A candlestick-style lamp needs the dish under its candle, which is also where people take hold to swing the light. Datum is the top of the neck that carries it, 21 mm across with a 10.3 mm bore.

A 10 mm threaded tube comes up through the neck, and a nut, 14 mm across flats and 3 mm thick, clamps the dish down. The imitation candle is a loose plastic tube, 32 mm outside, that stands in the dish round the nut and must not wander sideways. Pushes are 4 N as a rule, but some will lift the whole lamp here, with 28 N. It should feel smooth to the fingers, above and below, and look like bright brass. 20,000 a year.

The dish is a thin, stiff, smooth shape in view, so it is pressed from 0.8 mm cartridge brass: blanked, formed in two steps, pierced, tumbled, polished and lacquered.

Its floor lies flat on the neck, with a 10.3 mm hole for the threaded tube. The floor is flat to about 33 mm across, so the 32 mm candle stands level, and the wall that rises round it keeps it in place without any fastening.

From that well the sheet climbs to about 5.4 mm, runs out almost level to 58 mm across and turns down again to the height of the floor's underside. The step and the turned-down rim stiffen the thin sheet where the hand pushes. They also give the fingers a rounded edge, with a 3.8 mm radius, and point the cut edge downward. Tumbling takes the burr off that edge, since fingers reach under it when the lamp is lifted.

CAD program (FreeCAD, mm):

```python
"""Drip dish."""

import math

import FreeCAD as App
import Part
from FreeCAD import Vector

SHEET = 0.8
NECK_BORE = 10.3
DISH_R, DISH_H = 29, 5.5
DISH = [
    (NECK_BORE / 2, SHEET),
    (17.5, SHEET, 1.6),
    (20.5, DISH_H, 2.4),
    (DISH_R, DISH_H - 0.5, 3.8),
    (DISH_R, 0),
]


def tangent_arc(start, end, run_in, run_out):
    """The arc from start to end that rounds the corner between two runs."""
    bulge = (end - start).Length / 2 * math.tan(run_in.getAngle(run_out) / 4)
    middle = (start + end) * 0.5 + (run_in - run_out).normalize() * bulge
    return Part.Arc(start, middle, end).toShape()


def face_outline(ends, runs):
    """The lines and arcs along one face of the sheet, in order."""
    edges = [Part.makeLine(ends[0], ends[1])]
    for i in range(1, len(runs)):
        start, end, line_end = ends[2 * i - 1:2 * i + 2]
        edges.append(tangent_arc(start, end, runs[i - 1], runs[i]))
        edges.append(Part.makeLine(end, line_end))
    return edges


def sheet_section(corners):
    """The half section of a pressing, from the outline of its upper face."""
    points = [Vector(c[0], 0, c[1]) for c in corners]
    runs = [(b - a).normalize() for a, b in zip(points, points[1:])]

    # ends of the straight runs, each with the direction of its run
    path = [(points[0], runs[0])]
    for corner, point, run_in, run_out in zip(corners[1:-1], points[1:-1], runs, runs[1:]):
        setback = corner[2] * math.tan(run_in.getAngle(run_out) / 2)
        path += [(point - run_in * setback, run_in), (point + run_out * setback, run_out)]
    path.append((points[-1], runs[-1]))

    upper = [p for p, d in path]
    lower = [p + Vector(d.z, 0, -d.x) * SHEET for p, d in path]

    edges = face_outline(upper, runs)
    edges.append(Part.makeLine(upper[-1], lower[-1]))
    edges += reversed(face_outline(lower, runs))
    edges.append(Part.makeLine(lower[0], upper[0]))
    return Part.Face(Part.Wire(edges))


dish = sheet_section(DISH).revolve(Vector(0, 0, 0), Vector(0, 0, 1), 360)

result = dish
Part.show(result)
```
